This is the rear half of a pipette's handle, held all day in a gloved hand and only wiped. Heights are from the handle's foot, depths from the seam, where the front half is 24.6 mm wide at the foot and 29.4 at 108. Its lip stands 0.6 proud of the seam from height 2 to 90, between 0.85 and 1.58 under the skin.

- Four 2 × 8 screws run into the front half at x ±8.8, height 22, and x ±10.2, height 94. The lower pair also clamps a frame's 2 mm web, centred on the seam. The frame's walls reach 5.5 deep, from height 12.5 to 35.3, and need backing at both ends.
- A Ø15 motor ends at height 49. A 20 × 6 × 37 lithium cell goes above it, shielded from its heat. A 14 × 27 foam pad, 1 mm thick with adhesive on both faces, holds the cell to the shell.
- Two charging contacts sit at x ±2.8, height 84.5, with their faces 19.4 deep.
- The cap's underside is at 108 and curves down at 17 mm radius beyond depth 30. Its side barbs, 12.9 off centre, catch at 100.5. Its 2 × 5 screw, at depth 26.3, pulls up with 58 N.

We need 20,000 a year.

The shell has to close the handle, bed the cell and hold down the cap. It is injection moulded in PC-ABS with 1.6 mm walls and parts at the seam.

The back swells from 18.5 mm deep at height 72 to 33 at the rim. That makes a rest for the finger and puts material under the cap's screw. The screw's full thread bites 2.4 mm into a block on the rear wall, so 58 N over π × 2 × 2.4 = 15 mm² is 3.8 MPa. The screw's pilot hole runs across the mould's draw, so it takes a side core from the top. A groove across the seam takes the side barbs.

The shell screws sit in Ø4.2 counterbores inside Ø6.2 sleeves. The lower sleeves stop 1 mm short of the seam and bear on the frame's web; the upper ones reach the seam.

Five ribs bed the cell, leaning 5° with the rear wall, and short ribs flank it. A 1 mm shelf at height 52 separates it from the motor. Each contact has its own seat and slot in a thickened wall. A rebate along the seam takes the front half's lip.

CAD program (build123d, mm):

```python
"""Rear shell."""

import functools
import math
from build123d import *

FRONT, REAR = -1, 1
SIDES = (-1, 1)
DRAFT = 0.7
DOWN = (Align.CENTER, Align.CENTER, Align.MAX)
PILOT_D, CLEAR_D, BOSS_D, COUNTERBORE_D = 1.6, 2.2, 4.2, 4.2
PILOT_DEPTH = 4.6
TOP = 108
WALL = 1.6
HANDLE = [  # height, half width, depth to the front, depth to the rear, fullness
    (0, 12.3, 12.3, 12.3, 0.56),
    (18, 13, 13.2, 14, 0.59),
    (36, 13.6, 14, 16, 0.61),
    (54, 14, 14.3, 17.5, 0.62),
    (72, 14.4, 14.4, 18.5, 0.62),
    (90, 14.6, 14.4, 22, 0.62),
    (TOP, 14.7, 14.4, 33, 0.62),
]
LIP_H, LIP_FROM, LIP_TO = 0.6, 2, 90
FRAME_SCREW_X = 8.8
FRAME_SCREW_Z = 22
HEAD_SCREW_X, HEAD_SCREW_Z = 10.2, 94
SHELL_SCREW_Y, SLEEVE_D = 2.2, 6.2  # the face under their heads, and the boss round the counterbore
HOOK_Y, HOOK_R = 30, 17
SNAP_W = 5
BARB = 0.8
BARB_H = 2
SNAP_PLAY = 0.2
SIDE_SNAP_X, SIDE_SNAP_L = 12.1, 7.5
CAP_SCREW_Y = 26.3
CAP_PAD = 0.5
RIM_DRAFT = 0.6  # of the rear shell's rim, which the cap's underside follows
CELL_W, CELL_T, CELL_H, CELL_Y, CELL_Z, CELL_TILT = 20, 6, 37, 4.7, 72, 5  # 602035, 2 longer with its protection board; it leans with the rear wall
PAD_T = 1
PAD_H = 27
PAD_DROP = 3
CONTACT_X, CONTACT_Y, CONTACT_Z = 2.8, 18.9, 87
CONTACT_T, CONTACT_W, CONTACT_H, CONTACT_WALL = 0.5, 3.4, 5, 2.6
LEG_W = 2.4
STROKE = 17
NOSE_Z = 7.5
NOSE_H = 5
SLIDER_H = 4
FRAME_DEEP = 5.5
WEB_T = 2
FLOOR = NOSE_H + 1.8
CEILING = FLOOR + STROKE + SLIDER_H
ARM_W = 7
RAIL_T = 1.2


def standing(x, z, tip, root, wide, high=None, draft=DRAFT):
    """A drafted boss along Y, or a rib if it has a height; the sizes hold at its tip."""
    more = 2 * abs(root - tip) * math.tan(math.radians(draft))
    with BuildPart() as part:
        with BuildSketch(Plane((x, root, z), (1, 0, 0), (0, tip - root, 0))):
            if high:
                Rectangle(wide + more, high + more)
            else:
                Circle((wide + more) / 2)
        extrude(amount=abs(tip - root), taper=draft)
    return part.part


def pin(x, z, y0, y1, d):
    """A plain pin or hole along Y."""
    return standing(x, z, y0, y1, d, draft=0)


def pilot(x, z, mouth, bottom, d=PILOT_D):
    """A screw's cored pilot hole along Y."""
    return standing(x, z, bottom, mouth, d - 0.06)


@functools.cache
def hull(side, offset=0):
    """The handle's front or rear half as a solid, grown or shrunk by offset."""
    with BuildPart() as part:
        for k, (z, half, front, rear, full) in enumerate(HANDLE):
            below = HANDLE[max(k - 1, 0)]
            flare = math.hypot(1, 1.4 * (rear - below[3]) / HANDLE[1][0])
            a, b = half + offset, rear + offset * flare if side == REAR else -front - offset
            with BuildSketch(Plane.XY.offset(z)):
                with BuildLine():
                    edge = Bezier((a, -side / 2), (a - 0.02 * abs(b), full * b), (full * a, b), (0, b))
                    mirror(about=Plane.YZ)
                    Line(edge @ 0, (-a, -side / 2))
                make_face()
        loft()
        split(bisect_by=Plane.XZ, keep=Keep.TOP if side == FRONT else Keep.BOTTOM)
    return part.part


def seam(outer, inner, deep, past=0):
    """Strips along both seams, between two depths under the handle's skin: the lip, or its rebate."""
    with BuildPart() as part:
        with BuildSketch(Plane.XZ):
            with BuildLine():
                a, b = (Spline([(half - depth, z) for z, half, *_ in HANDLE]) for depth in (outer, inner))
                Line(a @ 0, b @ 0)
                Line(a @ 1, b @ 1)
            make_face()
            with Locations((0, (LIP_FROM + LIP_TO) / 2)):
                Rectangle(40, LIP_TO - LIP_FROM + 2 * past, mode=Mode.INTERSECT)
            mirror(about=Plane.YZ)
        extrude(amount=-deep)
    return part.part


def shell_screws():
    """x and z of each screw that closes the handle, and how far its bosses stand off the seam."""
    return [(s * x, z, gap) for x, z, gap in ((FRAME_SCREW_X, FRAME_SCREW_Z, WEB_T / 2), (HEAD_SCREW_X, HEAD_SCREW_Z, 0)) for s in SIDES]


def frame_ribs(side):
    """Ribs that bear on both ends of the frame's walls."""
    x = (ARM_W + RAIL_T) / 2 + 0.3
    return [standing(s * x, NOSE_Z + z, side * (FRAME_DEEP + 0.1), side * 17, RAIL_T, high) for s in SIDES for z, high in ((NOSE_H, 9), (CEILING, 4))]


def snap_pads(side):
    """Thickenings beside the seam, in which the cap's side barbs catch."""
    return [standing(s * (SIDE_SNAP_X + 2.2), TOP - SIDE_SNAP_L, 0, side * 14, 4, 12) for s in SIDES]


def snap_groove():
    """The groove across both seams that takes the cap's side barbs."""
    with BuildPart() as part:
        with Locations((0, 0, TOP - SIDE_SNAP_L + SNAP_PLAY)):
            Box(2 * (SIDE_SNAP_X + BARB + 0.1), SNAP_W + 2 * SNAP_PLAY, BARB_H + 3 * SNAP_PLAY, align=DOWN)
    return part.part


def cap_boss():
    """The block on the rear wall that takes the cap's screw."""
    with BuildPart() as part:
        add(standing(0, TOP - 3, CAP_SCREW_Y - BOSS_D / 2, 34, BOSS_D, 7))
        split(bisect_by=Plane.XY.offset(TOP - CAP_PAD), keep=Keep.BOTTOM)
    return part.part


def cap_pilot():
    return Pos(0, CAP_SCREW_Y, TOP - CAP_PAD) * Rot(90, 0, 0) * pilot(0, 0, 0, -PILOT_DEPTH)


def on_cell():
    """The middle of the cell's front face, in the handle."""
    return Pos(0, CELL_Y, CELL_Z) * Rot(-CELL_TILT, 0, 0)


def cell_bay():
    """Ribs that bed the cell and flank it, and the shelf that shields it from the motor."""
    with BuildPart() as bed:
        add([standing(3 * k, CELL_Z - PAD_DROP - 0.6, CELL_Y + CELL_T - 1, 22, 1, PAD_H) for k in range(-2, 3)])
        split(bisect_by=Plane(on_cell() * Pos(0, CELL_T + PAD_T) * Rot(-90, 0, 0)))
    flanks = [standing(s * (CELL_W / 2 + 2.4), CELL_Z + z, CELL_Y + z / 12, 16, 4, 1) for s in SIDES for z in (-12, 12)]
    return [*bed.solids(), *flanks, standing(0, CELL_Z - CELL_H / 2 - 1.4, CELL_Y - 2, 22, 26, 1)]


def under_cap(lift):
    """All that lies below the cap's underside, raised by lift: flat over the handle, and curved down into the hook."""
    radius = HOOK_R + lift
    with BuildPart() as part:
        with BuildSketch(Plane.YZ):
            with BuildLine():
                flat = Line((-60, lift), (HOOK_Y, lift))
                hook = JernArc(flat @ 1, (1, 0), radius, -70)
                Polyline(hook @ 1, (80, (hook @ 1).Y), (80, -120), (-60, -120), flat @ 0)
            make_face()
        extrude(amount=60, both=True)
    return part.part


with BuildPart() as shell:
    add(hull(REAR))
    add(Pos(0, 0, TOP) * Rot(-RIM_DRAFT, 0, 0) * under_cap(0), mode=Mode.INTERSECT)  # the rim follows the cap into the hook
    with BuildPart(mode=Mode.SUBTRACT):
        add(hull(REAR, -WALL))
        for x, z, gap in shell_screws():
            add([standing(x, z, gap, 26, SLEEVE_D), standing(math.copysign(abs(x) + 2.5, x), z, gap, 26, 4, SLEEVE_D - 1)], mode=Mode.SUBTRACT)
        add(frame_ribs(REAR) + snap_pads(REAR), mode=Mode.SUBTRACT)
        add(cell_bay(), mode=Mode.SUBTRACT)
        add(standing(0, CONTACT_Z - CONTACT_H / 2 + 0.3, CONTACT_Y - CONTACT_WALL, 26, 2 * CONTACT_X + CONTACT_W + 2.4, CONTACT_H + 3), mode=Mode.SUBTRACT)
        add(cap_boss(), mode=Mode.SUBTRACT)
    add([seam(0.75, WALL + 0.3, LIP_H + 0.15, 0.2), snap_groove(), cap_pilot()], mode=Mode.SUBTRACT)
    for x, z, _ in shell_screws():
        add([standing(x, z, SHELL_SCREW_Y, 26, COUNTERBORE_D), pin(x, z, 0, SHELL_SCREW_Y, CLEAR_D)], mode=Mode.SUBTRACT)
    for x in (-CONTACT_X, CONTACT_X):  # a seat and a slot for each stand contact
        add(standing(x, CONTACT_Z - (CONTACT_H - CONTACT_T) / 2, CONTACT_Y, 26, CONTACT_W + 0.3, CONTACT_H + CONTACT_T + 0.3), mode=Mode.SUBTRACT)
        add(standing(x, CONTACT_Z - CONTACT_T / 2, CONTACT_Y - 3, CONTACT_Y, LEG_W + 0.3, 3 * CONTACT_T, draft=0), mode=Mode.SUBTRACT)

result = shell.part
```
